- A raised, brightly coloured marker for the rear end of each treadmill side rail. People coming up the ramp should see and feel where the belt's edge is.
- It sits on the rail's top face: 149 mm wide overall, with a 10 mm radius on the outer edge and 4 mm on the inner, so 135 mm is flat.
- Its rear end is flush with the rail's end. Forward of that the rail is free for half a metre.
- No screws through the rail; it is glued.
- Shoes and wheelchair wheels will brush it, and nobody should trip when stepping forward off it. It isn't meant as a tread.
- Wiped daily with disinfectant.
- 240 a year, the same piece left and right.

At 240 a year a coloured shell suits vacuum forming over a single tool, so it is ABS with the colour in the sheet, trimmed at the rim.

It is 295 long, 146 wide and 24 high, symmetrical about its length so that it fits either rail. The front end runs down at 18° and leaves no step for a toe. The other sides have 3° of draft to release from the tool, and the upper edges are rounded at 13 mm, which also keeps the sheet from thinning sharply. The wall is 4 mm.

A plywood block is glued inside. Without it the top would span 136 mm unsupported, and a full step of 1325 N on a 100 mm wide strip would give about 84 MPa, more than ABS bears. The cap marks the edge and must not be stood on, but it lies where the ramp ends, and sooner or later somebody will step on it. The block is 20 mm thick, 115 wide and 265 long at its base, starts 15 mm from the cap's rear end and is bevelled at 18° in front. Once glued in, it is sanded level with the rim. It lies wholly on the rail's flat, is glued to it too, and passes the step straight down to the rail. Glue all round the rim keeps the disinfectant off the wood.

Two weak points remain. The rim is wider than the rail's flat and overhangs the outer radius, so the glue has to fill a gap of up to 5 mm there. And the rail's top is only 3 mm aluminium, held along its outer edge. A step on the cap's middle, 73 mm in from there, bends it with 97 N m; spread over 300 mm of rail that is about 215 MPa, and 6063-T6 can yield at 170. The bracket of the rear roller's axle stands under the cap, 23 mm below the rail's top plate. Its designer is asked to make it 22 mm higher, so that the rail comes to rest on it. Until then a step can bend the rail down, cap and all.

The model, in build123d:

```python
"""Rear cap."""

import math
from build123d import *

CAP_WALL = 4
DRAFT = 3
CUT = Mode.SUBTRACT


def sin(angle):
    return math.sin(math.radians(angle))


def cos(angle):
    return math.cos(math.radians(angle))


def tan(angle):
    return math.tan(math.radians(angle))


def both(half, middle=0):
    return middle - half, middle + half


def rect(xs, ys, radius=0):
    with BuildSketch() as sketch:
        with Locations((sum(xs) / 2, sum(ys) / 2)):
            size = abs(xs[1] - xs[0]), abs(ys[1] - ys[0])
            RectangleRounded(*size, radius) if radius else Rectangle(*size)
    return sketch.sketch


def cap_solid(wall=0, below=0):
    """A wedge that slopes down toward +x; with wall, the room inside it."""
    length, half, height, slope = 295, 73, 24, 18
    with BuildPart() as part:
        for z in (-below, height - wall):
            inset = wall / cos(DRAFT) + z * tan(DRAFT)
            with BuildSketch(Plane.XY.offset(z)):
                add(rect((inset, length - z / tan(slope) - wall / sin(slope)), both(half - inset)))
        loft(ruled=True)
        fillet([edge for edge in part.edges() if edge.center().Z > 0.1 - below], 13 - wall)
    return part.part


def cap_block():
    """The plywood that carries a step to the rail; its front end follows the slope."""
    start, length, half, height, slope = 15, 265, 57.5, 24 - CAP_WALL, 18
    with BuildPart() as part:
        for z in (0, height):
            with BuildSketch(Plane.XY.offset(z)):
                add(rect((start, start + length - z / tan(slope)), both(half)))
        loft(ruled=True)
    return part.part


with BuildPart() as part:
    add(cap_solid(0, 20))
    add(cap_solid(CAP_WALL, 21), mode=CUT)
    split(bisect_by=Plane.XY)
    add(cap_block())  # a piece of its own, glued under the top; drawn as one with the ABS shell

result = part.part
```
